- A bracket on a lander's round hull. It holds two seats of a smaller lander, and the two spring pushers that throw it off.
- Datum: x from the hull's axis, z from the lower seat. The bracket's middle plane lies 93 mm beside the axis.
- Hull: radius 292 mm, free from z = -34 to 389.
- Seats at z = 0 and 364: cups with M24 × 1.5 threads, 12 mm long, seated on a face at x = 350. Behind each sits a release unit 22.3 mm across and 37 mm long, with a cable from the side.
- Pushers at z = 86 and 316: spring 27 mm across and 54 mm long as fitted, pusher collar 3 mm, stroke 20 mm, guide cap M30 × 1.5 and 12 mm long. They bear on a beam at x = 388. In front of it the smaller lander has a plate from x = 368.5 to 370, with an opening 44 mm wide and 50 mm high round each pusher's axis.
- Load at 60 g: 28.5 kN down, and 12 kN outward at the upper seat; each spring 945 N.
- Three a year.

Seats and pushers must stay in line, so one piece holds all four bores. It is milled from 36 mm titanium grade 2 plate, and its back is hollowed to the hull's radius for welding.

The thickness follows from the M30 threads, which keep 3 mm of wall on each side. Spring, collar, stroke and cap add up to 89 mm. From a floor at x = 287 they reach x = 376, so two lugs stand 26 mm out of the face at x = 350. They are 36 mm square and pass through the plate's openings with 4 mm to spare at each side, and 7 mm above and below.

The release bores are 22.5 mm, with a 12 mm cable way from the side. Each pusher bore has a 6 mm vent. Two windows of 48 × 76 mm save weight and stop 7.75 mm short of the pusher bores.

At the windows the upper strip keeps about 2,200 mm² beside its bores, so the 12 kN pulls it at 5.5 MPa. The weight shears all three strips at 4 MPa.

CAD program (CadQuery, mm):

```python
"""Push rib. Two lugs on its face are bored for the pushers and vented. Here the lower seat lies at z = 674, not at 0"""

from math import sqrt
import cadquery as cq

HULL_R = 292
BARREL_TOP = 1063
LOW_Z = 656
HIGH_Z = 1056
RIB_Y, RIB_T, RIB_OUT, RIB_ZS = 93, 36, 350, (654, 1058)
RIB_WINDOW_X = 316
RIB_WINDOW_W = 48
RIB_CORNER = 10
PUSH_WINDOWS = ((820, 76), (930, 76))  # between the pushers
RELEASE_X, RELEASE_BORE, RELEASE_WAY, RIB_WAY_X, RIB_WAY_D = 301, 22.5, 8, 292, 12  # floor and size of the bore behind each cup, and its cable way
CUP_THREAD = 24
CUP_PITCH = 1.5
CUP_L = 12
SEAT_DROP = 18
PUSH_Z = 875
PUSH_PITCH = 230
PUSH_X = 287
PUSH_VENT = (296, 6)
PUSH_THREAD = 30
PUSHER_COLLAR = 3
PUSH_STROKE = 20
PUSH_SPRING = dict(wire=4.5, outer=27, active_coils=8, free_length=78, fitted_length=54)
SEAT_ZS, RIB_IN = (LOW_Z + SEAT_DROP, HIGH_Z - SEAT_DROP), sqrt(HULL_R**2 - (RIB_Y + RIB_T / 2) ** 2)
SEAT_TAP = CUP_L + 2
PUSH_ZS = (PUSH_Z - PUSH_PITCH / 2, PUSH_Z + PUSH_PITCH / 2)
PUSH_BORE, PUSH_OUT = PUSH_THREAD - CUP_PITCH, PUSH_X + PUSH_SPRING["fitted_length"] + PUSHER_COLLAR + PUSH_STROKE + CUP_L


def along_x(x, y):
    return cq.Workplane("YZ", origin=(x, y, 0))


y = RIB_Y
windows = PUSH_WINDOWS
pushers = PUSH_ZS
# The rib's side nearer the hull's axis, z pointing out of it.
rib_side = cq.Workplane("XZ", origin=(0, y - RIB_T / 2, 0))

bracket = (
    cq.Workplane("XZ", origin=(0, y, 0))
    .moveTo(RIB_IN - 1, RIB_ZS[0])
    .rect(RIB_OUT - RIB_IN + 1, RIB_ZS[1] - RIB_ZS[0], centered=False)
    .extrude(RIB_T / 2, both=True)
    .pushPoints([((RIB_OUT + PUSH_OUT) / 2, z) for z in pushers])
    .rect(PUSH_OUT - RIB_OUT, RIB_T)
    .extrude(RIB_T / 2, both=True)
)
# corners between the lugs and the rib's face
bracket = (
    bracket.edges("|Y")
    .edges(
        cq.selectors.BoxSelector(
            (RIB_OUT - 1, y - RIB_T, pushers[0] - RIB_T),
            (RIB_OUT + 1, y + RIB_T, pushers[1] + RIB_T),
        )
    )
    .fillet(RIB_CORNER)
)
for z, height in windows:
    window = (
        cq.Workplane(origin=(RIB_WINDOW_X, y, z))
        .box(RIB_WINDOW_W, RIB_T, height)
        .edges("|Y")
        .fillet(RIB_CORNER)
    )
    bracket = bracket.cut(window)
bracket = bracket.cut(cq.Workplane().circle(HULL_R).extrude(BARREL_TOP))

seat_points = [(0, z) for z in SEAT_ZS]
bracket = (
    bracket.copyWorkplane(along_x(RIB_OUT, y))
    .pushPoints(seat_points)
    .cboreHole(RELEASE_BORE, CUP_THREAD, SEAT_TAP, RIB_OUT - RELEASE_X)
    .copyWorkplane(along_x(RIB_OUT, y))
    .pushPoints(seat_points)
    .hole(RELEASE_WAY, RIB_OUT - RIB_WAY_X)
    .copyWorkplane(rib_side)
    .pushPoints([(RIB_WAY_X, z) for z in SEAT_ZS])
    .hole(RIB_WAY_D, (RIB_T + RIB_WAY_D) / 2)
)
bracket = (
    bracket.copyWorkplane(along_x(PUSH_OUT, y))
    .pushPoints([(0, z) for z in pushers])
    .cboreHole(PUSH_BORE, PUSH_THREAD, SEAT_TAP, PUSH_OUT - PUSH_X)
    .copyWorkplane(rib_side)
    .pushPoints([(PUSH_VENT[0], z) for z in pushers])
    .hole(PUSH_VENT[1], RIB_T / 2)
)

result = bracket
```
